Between a robot's elbow link and its rolling forearm sits an 84 mm long tube that holds the roll shaft's front bearing. Measured from its rear face on the roll axis, it fits over an 84 mm reducer flange, 7 mm thick, and meets four M5 threads at (±37, ±37); its skin continues a link 110 mm wide that reaches 68 mm below the axis and 74 above. At the front it takes a 70 × 90 × 10 seal, a bearing of the same size behind it and a felt ring 106 mm across, while inside, a stop ring 82 mm across turns at x 34 to 59 (from x 40 on it is only a lug, which strikes the buffer's ends), and a curved buffer (outside diameter 86, x 47 to 59, 40° each way) hangs on an 8 mm radial pin straight below the axis. A notch on top of the forearm, 24 mm to the left as seen from the elbow, marks the roll's zero and needs its twin on the tube. Loads are at most 180 N m in bending and 2.5 kN on that pin, indoors in dust; 1,500 are needed yearly.

The tube is wide inside and narrow at both ends, so a plain steel core couldn't be drawn. I cast it in A356 in a gravity die with a sand core and mill it from both ends. Walls are 8 mm.

Bearing and seal have the same outside diameter and share one 90 mm bore, cut in one pass. An 84 mm seat at the rear centres the tube on the reducer's flange.

The M5 screws sit on a 12 mm rear wall, deep inside. Four 10 mm holes through the nose let a key reach them; they pass just outside the seal and are plugged afterwards.

At the bottom, metal is left standing and milled to 86 mm diameter as a bed for the buffer. Behind the bed, the bore steps in to 84 mm. That lip keeps the buffer from creeping back along the shaft. The stop pin is pressed into a reamed hole from below.

CAD program (build123d, mm):

```python
"""Extension. The origin lies on the elbow's axis and the nose points to -x: the rear face is at x = -205, the roll axis at y = 0, z = 42."""

import math
from collections import namedtuple
from functools import cache
from build123d import *

ROLL_Z = 42  # the roll axis above the elbow's
STOCK = 1.5  # left on a casting where it is machined
DRAFT = 2
PRINT = 22  # how far a sand core reaches into the die
LEAD_IN = 0.4  # chamfer at the mouth of a seat
REAM_STOCK = 0.2
ZERO_MARK = 3  # a pair of notches across each seam lines up at the axis's zero
PITCH = {3: 0.5, 4: 0.7, 5: 0.8, 6: 1, 8: 1.25, 10: 1.5, 12: 1.75}
CLEAR = {3: 3.4, 4: 4.5, 5: 5.5, 6: 6.6, 8: 9, 12: 13.5}
Cut = namedtuple("Cut", "side level spots d depth kind cored fine", defaults=("drill", 0, 0))
CENTRE = [(0, 0)]


def polar(radius, angle, centre=(0, 0)):
    return centre[0] + radius * math.cos(math.radians(angle)), centre[1] + radius * math.sin(math.radians(angle))


def bolt_circle(pcd, count, start=0, centre=(0, 0)):
    return [polar(pcd / 2, start + 360 * k / count, centre) for k in range(count)]


def oblong(u0, u1, v0, v1, r):
    """A rectangle with round corners. Outlines are lists of arcs (u, v, radius), anticlockwise, joined by tangents; a hollow arc has a negative radius."""
    return [(u0 + r, v0 + r, r), (u1 - r, v0 + r, r), (u1 - r, v1 - r, r), (u0 + r, v1 - r, r)]


def zero_mark(side, level, u, v):
    return Cut(side, level, [(u, v)], ZERO_MARK, ZERO_MARK / 2, "mark")


def slope(length, angle=DRAFT):
    return length * math.tan(math.radians(angle))


HOUSING = [(-320, -2, 10), (30, -10, 44), (47, 66, 30), (-5, 38, 80), (-170, -182, 300), (-320, 86, 10)]  # side view
HOUSING_FLAT = [(-320, 12, 8), (30, 24, 20), (44, 54, 18), (-5, 30, 60), (-170, -186, 280), (-320, 69, 8)]  # its flat side
HOUSING_KNEE, HOUSING_HALF = 36, 55
JOINT_X, NOSE_X = -205, -289  # ends of the extension
SMALL_DOWEL = (3, 8)
Reducer = namedtuple("Reducer", "kind ratio torque od flange holes screw body back_d back top out_z out_d race threads out_screw out_depth teeth_d hub_d bore pin grams lid", defaults=(2.5,))
REDUCER_4 = Reducer("hollow unit 17", 80, 22, 84, 7, bolt_circle(74, 12), 3, 64, 64, 28.5, 17, 20, 54, 16, bolt_circle(40, 12), 3, 4.5, 43, 24, 19, (SMALL_DOWEL, 15), (660, 240, 16, 140), 6)
KEY_HOLE = 10
ROLL_BEARING = (70, 90, 10)
ROLL_SEAL = (70, 90, 10)
ROLL_PIN = (8, 24)
WIPERS = {"base": (234, 226), "shoulder": (158, 151), "elbow": (134, 126), "roll": (106, 91)}
WIPER_PLATE_T = 1
HOUSING_WALL = 8
FRONT_WALL = 12
ROLL = [(0, ROLL_Z)]
EXTENSION_SCREWS = Cut("-X", JOINT_X - FRONT_WALL, [(y, ROLL_Z + z) for y in (-37, 37) for z in (-37, 37)], CLEAR[5], FRONT_WALL)
ROLL_MARK_Y = -24
NOSE_BORE = WIPER_PLATE_T + ROLL_BEARING[2] + ROLL_SEAL[2]
OUTPUT_4_X = JOINT_X - REDUCER_4.out_z
SHAFT_COLLAR = (75, 14)
DRAG_LUG = 25
DRAG_PLAY = 0.25
ROLL_BUFFER_D = 86
ROLL_BUFFER_W = 12
ROLL_BUFFER_X = OUTPUT_4_X - SHAFT_COLLAR[1] - DRAG_LUG  # its front lies flush with the lug's
ROLL_BED_LIP = Cut("-X", ROLL_BUFFER_X + ROLL_BUFFER_W + DRAG_PLAY, ROLL, REDUCER_4.od, 4, "mill", REDUCER_4.od - 2 * STOCK)  # it keeps the buffer from creeping back
ROLL_BED = Cut("-X", NOSE_X + NOSE_BORE, ROLL, ROLL_BUFFER_D, ROLL_BED_LIP.level - NOSE_X - NOSE_BORE, "mill", ROLL_BUFFER_D - 2 * STOCK)
ROLL_BED_END, ROLL_BED_HALF = ROLL_BED_LIP.level + ROLL_BED_LIP.depth - STOCK, 29
STOP_4_PIN = Cut("-Z", ROLL_Z - 62.5, [(ROLL_BUFFER_X + ROLL_BUFFER_W / 2, 0)], ROLL_PIN[0], 20, "ream")
WIPER_SEAT = Cut("-X", NOSE_X, ROLL, WIPERS["roll"][0] + 0.5, WIPER_PLATE_T, "mill", ROLL_BED.cored)
NOSE_HOLES = Cut("-X", NOSE_X, EXTENSION_SCREWS.spots, KEY_HOLE, EXTENSION_SCREWS.level - NOSE_X, "sink")  # they pass the lip seal, and are plugged
EXTENSION_CUTS = [
    STOP_4_PIN._replace(d=STOP_4_PIN.d + 3, depth=2, kind="sink"), STOP_4_PIN, zero_mark("-X", NOSE_X, ROLL_MARK_Y, ROLL_Z + 58),
    Cut("+X", JOINT_X, ROLL, REDUCER_4.od, FRONT_WALL + 2, "seat", REDUCER_4.od - 2 * STOCK), EXTENSION_SCREWS._replace(side="+X", level=JOINT_X, depth=FRONT_WALL + STOCK),
    WIPER_SEAT, Cut("-X", NOSE_X + WIPER_SEAT.depth, ROLL, ROLL_BEARING[1], NOSE_BORE - WIPER_SEAT.depth, "seat", ROLL_BED.cored), ROLL_BED, ROLL_BED_LIP, NOSE_HOLES]


def point(axis, level, u=0, v=0):
    """The place (u, v) in the plane that crosses the axis at that level."""
    return Vector({"X": (level, u, v), "Y": (u, level, v), "Z": (u, v, level)}[axis[-1]])


def way(side):
    return point(side, -1 if side[0] == "-" else 1)


def arcs_of(arcs, inset=0):
    """Start, middle, end, centre and radius of each arc of an outline."""
    arcs = [(u, v, r - inset) for u, v, r in arcs]
    normals = [math.degrees(math.atan2(b[1] - a[1], b[0] - a[0]) - math.acos((a[2] - b[2]) / math.dist(a[:2], b[:2])))
               for a, b in zip(arcs, arcs[1:] + arcs[:1])]
    found = []
    for (u, v, r), enter, leave in zip(arcs, normals[-1:] + normals, normals):
        sweep = (leave - enter) % 360 if r > 0 else -((enter - leave) % 360)
        found.append((*(polar(r, enter + sweep * t, (u, v)) for t in (0, 0.5, 1)), (u, v), r))
    return found


def outline(arcs, level, inset=0, axis="Y"):
    """The sketch of an outline."""
    bends = [[point(axis, level, *p) for p in arc[:3]] for arc in arcs_of(arcs, inset)]
    edges = []
    for bend, following in zip(bends, bends[1:] + bends[:1]):
        edges += [Edge.make_three_point_arc(*bend), Edge.make_line(bend[2], following[0])]
    return Face(Wire(edges))


def between(first, second, share):
    return [tuple(p + (q - p) * share for p, q in zip(a, b)) for a, b in zip(first, second)]


def drafted_pad(arcs, half, mode=Mode.ADD):
    """Extrudes an outline to both sides of the parting at y = 0, with draft."""
    loft([outline(arcs, y, slope(abs(y))) for y in (-half, 0, half)], ruled=True, mode=mode)


def rods(axis, d, start, end, spots=CENTRE, mode=Mode.ADD, taper=0):
    """Round bosses or holes between two levels; with taper they narrow toward the end."""
    planes = [Plane(point(axis, start, *p), z_dir=point(axis, end - start)) for p in spots]
    length = abs(end - start)
    add([Solid.make_cone(d / 2, d / 2 - slope(length, taper), length, p) if taper else Solid.make_cylinder(d / 2, length, p) for p in planes], mode=mode)


def block(x0, x1, y0, y1, z0, z1, mode=Mode.ADD):
    with Locations(((x0 + x1) / 2, (y0 + y1) / 2, (z0 + z1) / 2)):
        Box(abs(x1 - x0), abs(y1 - y0), abs(z1 - z0), mode=mode)


def face_off(side, level):
    """Takes away all that stands beyond a machined face."""
    with Locations(Plane(point(side, level), z_dir=way(side))):
        Box(1400, 1400, 700, align=(Align.CENTER, Align.CENTER, Align.MIN), mode=Mode.SUBTRACT)


def edges_at(part, axis, *levels):
    """The edges that lie in the planes at those levels."""
    return [e for e in part.edges() if any(all(abs((e @ t).dot(way(axis)) - level) < 1e-3 for t in (0, 0.4, 1)) for level in levels)]


def pitch_of(cut):
    return cut.fine or PITCH.get(cut.d)


def core_depth(cut):
    """The drill goes three pitches past a thread, and a little past a reamer."""
    return cut.depth + (3 * pitch_of(cut) if cut.kind == "tap" else 1)


def machine(cuts):
    """Drills, taps and bores; seats get their lead-in."""
    for cut in cuts:
        r = cut.d / 2
        wall = [(r, 0), (r, cut.depth)]
        if cut.kind == "tap":
            wall += [(r - pitch_of(cut) / 2, cut.depth), (r - pitch_of(cut) / 2, core_depth(cut))]
        if cut.kind == "ream":
            wall += [(r - REAM_STOCK / 2, cut.depth), (r - REAM_STOCK / 2, core_depth(cut))]
        if cut.kind == "seat":
            wall = [(r + LEAD_IN, 0), (r, LEAD_IN), (r, cut.depth)]
        section = [(0, 0), (r, 0), (0, cut.depth)] if cut.kind == "mark" else [(0, 0), *wall, (0, wall[-1][1])]
        tool = Solid.revolve(Face(Wire.make_polygon([(x, 0, -z) for x, z in section])), 360, Axis.Z)
        add([at * tool for at in mouths(cut)], mode=Mode.SUBTRACT)


def stand(side, level, spot=(0, 0), toward=0):
    """A place on a face: z points out of it, and x lies at that angle in its plane."""
    return Plane(point(side, level, *spot), x_dir=point(side, 0, *polar(1, toward)), z_dir=way(side)).location


def mouths(cut, lift=0):
    """The places at a pattern's holes, lifted out of them by so much."""
    return [stand(cut.side, cut.level, spot) * Pos(0, 0, lift) for spot in cut.spots]


@cache
def housing_skin(wall=0):
    """Elbow housing, extension and top cover as one solid; with wall, the room in it."""
    knee = between(HOUSING, HOUSING_FLAT, 0.07)
    levels = [(HOUSING_FLAT, wall - HOUSING_HALF, 0.5), (knee, 0.4 * wall - HOUSING_KNEE, 1), (HOUSING, 0, 1)]
    levels += [(arcs, -y, share) for arcs, y, share in levels[1::-1]]
    with BuildPart() as skin:
        loft([outline(arcs, y, wall * share) for arcs, y, share in levels], ruled=True)
        face_off("-X", NOSE_X - 10)
        fillet(edges_at(skin, "Y", levels[1][1], levels[3][1]), 18 - wall)
        fillet([e for e in edges_at(skin, "Y", levels[0][1], levels[4][1]) if e.center().X > NOSE_X], 10 - wall)
    return skin.part


@cache
def extension_form():
    over = STOCK + slope(HOUSING_HALF)
    with BuildPart() as form:
        add(housing_skin())
        drafted_pad(oblong(NOSE_X - over, JOINT_X + over, -200, 200, 10), HOUSING_HALF + 1, Mode.INTERSECT)
    return form.part


@cache
def extension_core():
    with BuildPart() as core:
        add(housing_skin(HOUSING_WALL))
        block(NOSE_X + NOSE_BORE + 3, EXTENSION_SCREWS.level - STOCK, -60, 60, -60, 150, Mode.INTERSECT)
        block(NOSE_X, ROLL_BED_END, -ROLL_BED_HALF, ROLL_BED_HALF, -60, ROLL_Z, Mode.SUBTRACT)  # bed of the buffer
        rods("X", REDUCER_4.od - 2 * STOCK, NOSE_X, JOINT_X + PRINT, ROLL)
        rods("X", ROLL_BED.cored, NOSE_X - PRINT, ROLL_BED_LIP.level - STOCK, ROLL)
    return core.part


with BuildPart() as extension:
    add(extension_form())
    add(extension_core(), mode=Mode.SUBTRACT)
    face_off("+X", JOINT_X)
    face_off("-X", NOSE_X)
    machine(EXTENSION_CUTS)

result = extension.part
```
